We need a stand that carries a feed box and its syringe pump above a cabinet floor. Datum: midway between two cross bars, on their top face, 205 behind the frame's front rail; x right, y back.

The bars run front to back at x = ±100. They are 30 wide, with a slot 8 for M6 T-nuts along the top. The box's floor lies at z = 200 and spans x = -90 to 247, y = -163 to 223. It has 4.5 holes at x = -70 and 125, y = -133 and 82, reached only from inside the box. The pump has M4 threads facing down at x = -25 and 125, y = -75 and 25; its screws come from below.

Box, pump and liquid weigh about 21 kg, centred near x = 79. A frame rail stands at y = -205. The cabinet is dry and ventilated. 20 a year.

The load is light, so the stand only has to be stable and leave room for a screwdriver. One piece of 2 mm galvanised sheet, laser-cut and folded four times, does it with no welding and no coating.

The top is 280 x 300 at z = 200. The legs stand at front and rear, so each foot runs along x and crosses both bars. The load's centre at x = 79 lies between the bars at ±100, so no foot tends to lift. The feet turn outward by 28 mm, which puts their 6.6 holes at y = ±166 where a driver reaches them from above before the box goes on.

The two sides stay open for the pump's screws, which pass up through 4.5 holes. The box's screws come from inside, so those four holes are 5.4 mm for pressed-in M4 nuts, which need no spanner below.

CAD program (CadQuery, mm):

```python
"""Pump stand."""

import cadquery as cq

CLEAR = {3: 3.4, 4: 4.5, 5: 5.5, 6: 6.6, 8: 9}
CLINCH = {3: (4.2, 6.3, 1.5), 4: (5.4, 7.9, 2)}


def grid(us, vs):
    return [(u, v) for u in us for v in vs]


def corners(width, height):
    return grid((-width / 2, width / 2), (-height / 2, height / 2))


def row(count, pitch):
    return [(k - (count - 1) / 2) * pitch for k in range(count)]


def shifted(spots, du, dv):
    return [(u + du, v + dv) for u, v in spots]


BED_X = 1250
BED_BARS = row(2, 200)
STAND_Y, PUMP_STAND, GEAR_T = 235, (280, 300, 200), 2
PUMP_STAND_FEET, PUMP_SCREWS = grid(BED_BARS, row(2, PUMP_STAND[1] + 32)), corners(150, 100)
PUMP_X = 1300
PUMP_Y = 210
BOX_X = 1160
BOX_Y = 72
BOX_SCREWS, BOX_PUMP_SCREWS = grid((20, 215), (30, 245)), shifted(PUMP_SCREWS, PUMP_X - BOX_X, PUMP_Y - BOX_Y)


def both_sides(points):
    """An outline from its right half."""
    return points + [(-u, v) for u, v in reversed(points)]


def at(*spots):
    """Picks the edges whose centre is at one of the (|y|, z) spots."""
    return lambda edge: any(
        abs(abs(edge.Center().y) - y) < 0.01 and abs(edge.Center().z - z) < 0.01 for y, z in spots
    )


length, width, height = PUMP_STAND
outer, inner = width / 2, width / 2 - GEAR_T
foot = width / 2 + 28

upper_side = both_sides([(foot, 0), (foot, GEAR_T), (outer, GEAR_T), (outer, height)])
under_side = both_sides([(inner, 0), (inner, height - GEAR_T)])

# Sheet bent at an inside radius of one thickness
stand = (
    cq.Workplane("YZ")
    .polyline(upper_side + under_side[::-1])
    .close()
    .extrude(length / 2, both=True)
)
stand = stand.edges("|X").filter(at((outer, GEAR_T), (inner, height - GEAR_T))).fillet(GEAR_T)
stand = stand.edges("|X").filter(at((inner, 0), (outer, height))).fillet(2 * GEAR_T)

stand = (
    stand.copyWorkplane(cq.Workplane("XY", origin=(0, 0, GEAR_T)))
    .pushPoints(PUMP_STAND_FEET)
    .hole(CLEAR[6], GEAR_T)
)
for d, spots in ((CLEAR[4], BOX_PUMP_SCREWS), (CLINCH[4][0], BOX_SCREWS)):
    stand = (
        stand.copyWorkplane(cq.Workplane("XY", origin=(0, 0, height)))
        .pushPoints(shifted(spots, BOX_X - BED_X, BOX_Y - STAND_Y))
        .hole(d, GEAR_T)
    )

result = stand
```
